This part connects a 550 mm mower blade to a petrol engine's vertical crankshaft. When the blade hits a stump, the crankshaft must survive: it bears 620 N m, while normal running takes 12.5.

Heights above the blade's top face:
- crankshaft: 22.2 in diameter, its end at 6, threaded 3/8-24 for a central bolt that clamps blade, adapter and pulley with about 30 kN;
- key: 4.76 square, from 16 to 72;
- underside of the pulley's hub, 40 in diameter: 52;
- a fixed guard sheet from 31 to 33, with a 46 hole for the adapter.

The blade is 4 thick and 60 wide; its holes will follow your part. A renter's mechanic should be able to put it right after a hit with cheap parts. Wet grass and grit. 600 a year.

The weak link belongs at the blade. Two soft 4 mm pins in the flange drive it at a radius of 26. They shear at about 2 × 12.6 mm² × 400 MPa × 26 mm = 260 N m, and clamp friction adds some 90. The total of 350 is far above running torque and well below 620. Their holes are reamed to 3.97 for a press fit.

The pins lie outside the 40 body, so they need the flange: 68 in diameter and 10 thick. The body passes the guard with 3 to spare. At 52 long it fills the space from blade to pulley, and the shaft ends 6 short, so the bolt clamps the whole stack.

At 350 N m the key presses with 350 / 0.0111 = 31.5 kN on about 34 × 2.2 mm of flank, or 420 MPa if friction at the pulley's hub carries nothing. That is why the adapter is C45 and not free-cutting steel. It is turned from a sawn blank, the keyway broached right through, then zinc plated.

The part in OpenSCAD (millimetres):

```openscad
// Blade adapter.

$fn = 96;
eps = 0.01;

EDGE = 0.5;  // lead-in chamfer of turned pieces
SLIP = 0.03;
CUT_HEIGHT = 110;
DECK_TOP = 150;
BLADE_T = 4;
HOUSING_H = 45;
HOUSING_TOP = DECK_TOP + HOUSING_H;
CRANKSHAFT_D = 22.2;
CRANKSHAFT_KEY = 4.76;
BELT_DROP = 21;
PULLEY_W = 16;
ENGINE_BORE = CRANKSHAFT_D + SLIP;
PULLEY_Z = HOUSING_TOP - BELT_DROP - PULLEY_W / 2;
ADAPTER_D = 40;
ADAPTER_FLANGE_D = 68;
ADAPTER_FLANGE_T = 10;
DRIVE_PIN_D = 4;  // soft shear pins: on a stump the blade slips at 350 N m, and the crankshaft bears 620
DRIVE_PIN_R = 26;
DRIVE_PIN_HOLE = DRIVE_PIN_D - 0.03;
ADAPTER_Z = CUT_HEIGHT + BLADE_T;
ADAPTER_L = PULLEY_Z - ADAPTER_Z;

module sleeve(d, bore, length) {
    rotate_extrude()
        polygon([
            [bore / 2, EDGE],
            [bore / 2 + EDGE, 0],
            [d / 2 - EDGE, 0],
            [d / 2, EDGE],
            [d / 2, length - EDGE],
            [d / 2 - EDGE, length],
            [bore / 2 + EDGE, length],
            [bore / 2, length - EDGE]
        ]);
}

// A broached keyway toward +x, from z = 0.
module keyway(bore, width, depth, length) {
    translate([0, -width / 2, -eps])
        cube([bore / 2 + depth, width, length + 2 * eps]);
}

difference() {
    union() {
        sleeve(ADAPTER_D, ENGINE_BORE, ADAPTER_L);
        sleeve(ADAPTER_FLANGE_D, ADAPTER_D - 4, ADAPTER_FLANGE_T);
    }
    keyway(ENGINE_BORE, CRANKSHAFT_KEY, CRANKSHAFT_KEY / 2, ADAPTER_L);
    for (a = [0, 180])
        rotate([0, 0, a])
            translate([DRIVE_PIN_R, 0, -eps])
                cylinder(d = DRIVE_PIN_HOLE, h = ADAPTER_FLANGE_T + 2 * eps);
}
```
